Cable harnesses on a robot are held by split clamps, and this is the removable half. Datum: the harness axis.
- The fixed half is a block 72 mm wide and 36 mm long. Its top face lies on the datum and has a half-round trough of 20 mm radius.
- Between the halves sits a slit rubber bush, 41.2 mm outside. It has to be squeezed to 40 mm all round, however hard the screws are tightened.
- Two M6 cap screws pass down through both halves, 29 mm either side of the axis. Their heads are 10 mm across.
- The harness tugs and twists with every move; the clamp must not chafe it.
- A fitter opens the clamps to change cables.
- Six per robot: 2,400 a year.

The cap is an arch with two feet. Its bore has a radius of 20 mm and its feet land flat on the block at the axis, metal to metal. The bush is thus squeezed by 0.6 mm all round, whatever the screw torque.

The screw heads begin 24 mm from the axis. A 3.5 mm arch ends at 23.5 mm and just lets them sit flat. The feet are 4 mm thick and reach out to 36 mm, flush with the block, as the length of 36 mm is too.

Every section along the harness is the same, so the piece is sawn from an extruded 6063 profile. At 2,400 a year one die pays, and only the two 6.6 mm holes are left to drill, in a jig. Tumbling takes off the saw's burrs, which could cut the bush or a fitter's hand.

CAD program (build123d, mm):

```python
"""Clamp cap."""

import math
from typing import NamedTuple
from build123d import *

PITCH = {3: 0.5, 4: 0.7, 5: 0.8, 6: 1, 8: 1.25, 10: 1.5, 12: 1.75, 16: 2, 20: 2.5}  # ISO 261
CLEARANCE = {3: 3.4, 4: 4.5, 5: 5.5, 6: 6.6, 8: 9, 10: 11, 12: 13.5, 16: 17.5, 20: 22}  # ISO 273
SIDES = {"+X": (1, 0, 0), "-X": (-1, 0, 0), "+Y": (0, 1, 0), "-Y": (0, -1, 0), "+Z": (0, 0, 1), "-Z": (0, 0, -1)}
LEAD_IN = 0.6


def grid(us, vs):
    return tuple((u, v) for u in us for v in vs)


def sign(side):
    return 1 if side[0] == "+" else -1


def point(side, at, spot=(0, 0)):
    """A spot is (y, z) on an X side, (x, z) on a Y side and (x, y) on a Z side."""
    u, v = spot
    return {"X": (at, u, v), "Y": (u, at, v), "Z": (u, v, at)}[side[1]]


def plane(side, at=0, spot=(0, 0)):
    return Plane(point(side, at, spot), x_dir=(0, 1, 0) if side[1] == "X" else (1, 0, 0), z_dir=SIDES[side])


def place(side, at=0, spot=(0, 0), spin=0):
    return plane(side, at, spot).location * Rot(0, 0, spin)


class Cut(NamedTuple):
    """Round features sunk from one side. kind: drill, tap, ream, spot (flat floor), pocket, or seat (a fit with a lead-in)."""
    kind: str
    side: str
    at: float
    spots: tuple
    d: float
    depth: float
    through: bool = False

    @property
    def drilled(self):
        """Diameter and full depth of the drill that goes first."""
        if self.kind == "tap":
            return round(self.d - PITCH[self.d] + 0.01, 1), self.depth + (0 if self.through else 2 * PITCH[self.d])
        stock, beyond = (0.1, 0.6) if self.d <= 4 else (0.2, 2) if self.d <= 13 else (0.5, 2)
        return (self.d - stock, self.depth + (0 if self.through else beyond)) if self.kind == "ream" else (self.d, self.depth)

    def passage(self, depth):
        """The tap drill's hole, carried on into the room behind."""
        return self._replace(kind="drill", d=self.drilled[0], depth=depth, through=True)

    @property
    def threads(self):
        return [{"male": False, "d": self.d, "pitch": PITCH[self.d], "from": point(self.side, self.at, s),
                 "to": point(self.side, self.at - sign(self.side) * self.depth, s)} for s in self.spots]


class Facing(NamedTuple):
    """A face milled flat between two corner spots."""
    side: str
    at: float
    low: tuple
    high: tuple
    stock: float = 10


WRAP = 40
CLAMP_WIDTH = 72
CLAMP_LENGTH = 36
CLAMP_WALL = 4
CLAMP_PITCH = 58


def outline(corners, on=Plane.XY):
    """A closed sketch through corners (u, v), or (u, v, radius) where it is rounded."""
    with BuildSketch() as sketch:
        Polygon(*[c[:2] for c in corners], align=None)
        for u, v, radius in (c for c in corners if len(c) > 2):
            fillet(sketch.vertices().sort_by_distance((u, v, 0))[0], radius)
    return on * sketch.face()


def spin(profile, axis="Z", spot=(0, 0), mode=Mode.ADD):
    """Revolves a profile (r, position along the axis) about the axis through spot."""
    frame = plane("+" + axis, 0, spot)
    section = outline(profile, Plane(frame.origin, x_dir=frame.x_dir, z_dir=-frame.y_dir))
    return revolve(section, Axis(frame.origin, frame.z_dir), mode=mode)


def sketch_plane(axis, at):
    return {"X": Plane.YZ.offset(at), "Y": Plane.XZ.offset(-at), "Z": Plane.XY.offset(at)}[axis]


def prism(corners, start, end, axis="Z", mode=Mode.ADD):
    return extrude(outline(corners, sketch_plane(axis, start)), end - start, dir=SIDES["+" + axis], mode=mode)


def machine(*cuts):
    """Takes faces, seats and holes off the part being built."""
    cutters = []
    for cut in cuts:
        if isinstance(cut, Facing):
            (u0, v0), (u1, v1) = cut.low, cut.high
            cutters.append(prism([(u0, v0), (u1, v0), (u1, v1), (u0, v1)], cut.at, cut.at + sign(cut.side) * cut.stock, cut.side[1], Mode.PRIVATE))
            continue
        r, lead, (drill, deep) = cut.d / 2, LEAD_IN * (cut.kind == "seat"), cut.drilled
        profile = [(0, 0), *([(r + lead, 0)] if lead else []), (r, -lead), (r, -cut.depth)]
        if deep > cut.depth:
            profile += [(drill / 2, -cut.depth), (drill / 2, -deep), (0, -deep - drill / 2 * math.tan(math.radians(20)))]
        else:
            profile += [(0, -cut.depth)]
        cutter = spin(profile, mode=Mode.PRIVATE).solid()
        cutters += [place(cut.side, cut.at, spot) * cutter for spot in cut.spots]
    if cutters:
        add(cutters, mode=Mode.SUBTRACT)


CLAMP_SPOTS = grid((-CLAMP_PITCH / 2, CLAMP_PITCH / 2), (0,))
CAP_HOLES = Cut("drill", "+Y", CLAMP_WALL, CLAMP_SPOTS, CLEARANCE[6], CLAMP_WALL, True)

with BuildPart() as part:
    with BuildSketch():
        Circle(WRAP / 2 + CLAMP_WALL - 0.5)
        RectangleRounded(CLAMP_WIDTH, 2 * CLAMP_WALL, 1)
        Circle(WRAP / 2, mode=Mode.SUBTRACT)
        Rectangle(2 * CLAMP_WIDTH, WRAP, align=(Align.CENTER, Align.MAX), mode=Mode.SUBTRACT)
    extrude(amount=CLAMP_LENGTH / 2, both=True)
    machine(CAP_HOLES)

result = part.part
```
